- Shows the name and rating of a lifting tool, facing the operator.
- It lies on the front of a painted steel column, 60 mm wide with 4.5 mm rounded edges and a 3 mm wall.
- The column has two M3 threads on its centre line, 57 mm apart, one above the other. The screws are 6 mm long with 5.7 mm heads.
- Above, the column ends 40 mm from the midpoint between the screws.
- It must stay legible for the tool's life despite acid mist and wiping.
- Twenty plates a year.

Legibility under acid and wiping points to bare metal, not a printed film. I use 1 mm stainless 304, laser-cut, tumbled, engraved and passivated.

Cut, tumbled and passivated alone, the plate would be blank and show neither name nor rating. So it reads PNEUMATIC BATTERY GRIPPER, MAX 55 kg, in four lines with capitals and figures over 5 mm high, engraved 0.2 mm deep after tumbling and before passivating. The widest line takes about 44 mm of the plate's width.

The plate is 52 mm wide and 66 mm high with 2 mm corners. That leaves 4 mm of column showing at each side and 7 mm above. The two 3.4 mm holes are on the centre line, 57 mm apart and 4.5 mm from the ends, so almost the whole height between them is free for text.

At 1 mm thick it leaves 5 mm of a 6 mm screw, enough to pass right through the column's 3 mm wall and use all of its thread.

CAD program (build123d, mm):

```python
"""Name plate."""

from build123d import *

X = Vector(1, 0, 0)
Y = Vector(0, 1, 0)
SIDES = (-1, 1)
DOWN = (Align.CENTER, Align.CENTER, Align.MAX)


def facing_front(x, y, z):
    return Location(Plane((x, y, z), x_dir=X, z_dir=-Y))


clearance_hole = {3: 3.4, 4: 4.5, 5: 5.5, 6: 6.6, 8: 9, 12: 12.5}
column_d = 40
name_w, name_h, name_t, name_z, name_pitch = 52, 66, 1, 680, 57
name_lines = ("PNEUMATIC", "BATTERY", "GRIPPER", "MAX 55 kg")
letter_size, line_pitch, engraving = 7.5, 12, 0.2  # a font size of 7.5 makes capitals over 5 mm high
name_at = facing_front(0, -column_d / 2, name_z)
name_screws = [name_at * Pos(0, s * name_pitch / 2, name_t) for s in SIDES]


def holes(seats, d, depth, place=Location()):
    """Holes that go in from each seat, in the piece that stands at place."""
    with Locations(*[place.inverse() * s for s in seats]):
        Cylinder(d / 2, depth, align=DOWN, mode=Mode.SUBTRACT)


with BuildPart() as part:
    with BuildSketch():
        RectangleRounded(name_w, name_h, 2)
    extrude(amount=name_t)
    holes(name_screws, clearance_hole[3], name_t, name_at)
    with BuildSketch(Plane.XY.offset(name_t)):  # engraved after tumbling, before passivating
        for k, words in enumerate(name_lines):
            with Locations((0, (1.5 - k) * line_pitch)):
                Text(words, letter_size)
    extrude(amount=-engraving, mode=Mode.SUBTRACT)

result = part.part
```
